- Hold a bundle of five fine sensor wires, 1.7 mm across, inside a robot finger, so that a moving link can't catch it.
- Needed: 360 a year.
- The finger's bone has an open channel 6.4 mm wide. Its floor lies 4.5 mm below the finger's centre line, its upper edges 6.4 mm above.
- A flat link, 1.52 mm thick, moves along the middle of the channel.
- The bundle must run against one wall and at the height of the centre line, because the hinge axes at both ends of the bone lie there.
- Either wall may be used, depending on the finger.
- The wires carry no load except a light pull when the joints bend through 90 degrees.

Between link and wall there are only 2.44 mm, and the bundle takes 1.7 of them. I make the clip a small upright block of laser-sintered PA12, glued to the channel's floor and wall. Hundreds of them fit into one print job.

The block is 2.24 mm wide, which leaves 0.2 mm to the link. It is 8 mm high, from the floor to 3.5 mm above the centre line, so it stays inside the channel and has a tall face for glue. A length of 3.5 mm is enough to guide the bundle.

The 1.7 mm hole sits on the centre line and breaks out through the side toward the wall. A closed hole would need nylon on both sides, and there is no width for that. This way about 0.7 mm remains where it matters, between wires and link, and the channel's own wall closes the hole. The wall cuts 0.15 mm off the hole, so the bundle is pressed from 1.7 to 1.55 mm there. Five wires in such a bundle are 0.63 mm thick each. With two of them side by side against the wall they are 1.6 mm deep, so their insulation has to give by only 0.05 mm. The clip is symmetrical end to end, so turning it round suits the other wall.

The part in CadQuery (millimetres):

```python
"""Wire clip. Stands on the channel's floor beside a link, and holds the wires to the wall."""

import cadquery as cq

END_PLAY = 0.1
CHANNEL = 6.4
CHANNEL_FLOOR = -4.5
LINK_T = 1.52
BUNDLE_D = 1.7
CLIP_L = 3.5
BUNDLE_X = (CHANNEL - BUNDLE_D) / 2

x0 = LINK_T / 2 + 2 * END_PLAY

clip = (
    cq.Workplane("XY", origin=(x0, CHANNEL_FLOOR, 0))
    .box(CHANNEL / 2 - x0, 3.5 - CHANNEL_FLOOR, CLIP_L, centered=(False, False, True))
    .edges("|Z")
    .fillet(0.3)
    .faces(">Z")
    .workplane(origin=(BUNDLE_X + 0.15, 0, 0))
    .hole(BUNDLE_D)
)

result = clip
```
